On top of a small quadcopter, a battery up to 90 x 35 mm is held by two 20 mm straps, each drawn to 30 N, and this part is its seat. It bridges two end covers, 46 mm wide, whose flat lugs are 3.5 mm thick and 11 mm wide along each side, and stop 44.5 mm from the middle. An M3 stud rises 7 mm above each lug, 17.5 mm from the centre line and 50 mm from the middle, for a washer 7 mm across and a locking nut 4 mm high that the thread must pass. Nothing may hang below the lugs' underside, as electronics lie there. Three 10 mm holes on the centre line, 18.5 mm apart, give access to them, and four 3 mm holes, 6 mm from that line and 48 mm from the middle, take ties. A rough landing presses on the seat with 25 N. It lives outdoors, must be light, and comes off often; 25 a year.

The stud leaves 7 - 0.5 - 4 = 2.5 mm under the washer and nut. A lap of 1.5 mm lets the thread pass the nut by 1 mm. Between the lugs the deck drops to their underside, so it is 5 mm deep where it spans.

That depth is mostly open: a 1.2 mm skin with ribs below. Printed in ASA with the battery's face on the bed, skin, lap and ribs build upward without bridges. The washers leave 93 mm for the pack.

Two slots of 48 x 3 mm each pass both straps, which turn round a 1.2 mm rib beside the slot. Bare, that rib would see 30 N x 3.8 mm over 4.8 mm³, or 24 MPa, across layers that part at about 15. A gusset with a 3 mm foot runs along each slot and cuts this to about 2.4 MPa. The thin lap under the nuts is the place to test with the 25 N.

The model, in CadQuery:

```python
"""Deck."""

import cadquery as cq

BODY_W = 46
DECK_T = 3.5
FIELD_L, FIELD_T = 130, 1.5  # the deck's middle is the battery seat; it laps over the two end covers
POST_X = 17.5
SPACER_Y = 50
BOLT_HOLE = 3.4  # clears M3
LEAD_IN = 0.3  # chamfer of the bed edge and the bolt holes
FIT = 0.2  # clearance a side, where printed faces locate
ACCESS_D, ACCESS_PITCH, ACCESS_COUNT = 10, 18.5, 3  # holes over the electronics
SLOT_L, SLOT_W = 48, 3  # straps and ties
TIE_D, TIE_X, TIE_Y = 3, 6, 48
FIELD_SKIN = 1.2
RIB = 1.2
GUSSET_W = 3  # foot of the gusset behind each strap rib of the deck
LUG_W = 11  # two lugs of each end cover reach under the deck, round the studs
LAP_Y = SPACER_Y - LUG_W / 2  # where the lugs end
QUADRANTS = [(1, 1), (-1, -1), (-1, 1), (1, -1)]


def four(x, y):
    return [(sx * x, sy * y) for sx, sy in QUADRANTS]


SPACERS = four(POST_X, SPACER_Y)
TIES = four(TIE_X, TIE_Y)
SLOTS = [(-POST_X, 0), (POST_X, 0)]


top, tray_l = DECK_T + FIELD_T, 2 * (LAP_Y - FIT)
rib_x, rib_h = POST_X - SLOT_W / 2 - RIB, top - FIELD_SKIN

field = (
    cq.Workplane("XY", origin=(0, 0, DECK_T))
    .rect(BODY_W, FIELD_L)
    .extrude(FIELD_T)
    .faces(">Z")
    .edges()
    .chamfer(LEAD_IN)
)

# The straps pull on the ribs beside their slots
ribs = cq.Workplane("XY").rarray(2 * POST_X - SLOT_W - RIB, 1, 2, 1).rect(RIB, tray_l).extrude(rib_h)
collars = cq.Workplane("XY").rarray(1, ACCESS_PITCH, 1, ACCESS_COUNT).circle(ACCESS_D / 2 + RIB).extrude(rib_h)
pockets = (
    cq.Workplane("XY")
    .rect(BODY_W - 2 * RIB, tray_l - 2 * RIB)
    .extrude(rib_h)
    .cut(ribs)
    .cut(collars)
)

# Gussets back these ribs along the slots, so that a tight strap doesn't split them between their layers
gussets = (
    cq.Workplane("XZ")
    .polyline([(rib_x, 0), (rib_x, rib_h), (rib_x - GUSSET_W, rib_h)])
    .close()
    .extrude(SLOT_L / 2, both=True)
    .mirror("YZ", union=True)
)

deck = (
    cq.Workplane("XY")
    .rect(BODY_W, tray_l)
    .extrude(DECK_T)
    .union(field)
    .cut(pockets)
    .union(gussets)
)
deck = (
    deck.copyWorkplane(cq.Workplane("XY", origin=(0, 0, top)))
    .pushPoints(SLOTS)
    .slot2D(SLOT_L, SLOT_W, 90)
    .cutThruAll()
    .rarray(1, ACCESS_PITCH, 1, ACCESS_COUNT)
    .hole(ACCESS_D)
    .pushPoints(TIES)
    .hole(TIE_D)
)

# The bolt holes open downwards, where the deck laps over the end covers
underside = cq.Plane(origin=(0, 0, DECK_T), xDir=(1, 0, 0), normal=(0, 0, -1))
deck = (
    deck.copyWorkplane(cq.Workplane(underside))
    .pushPoints(SPACERS)
    .cskHole(BOLT_HOLE, BOLT_HOLE + 2 * LEAD_IN, 90)
)

result = deck
```
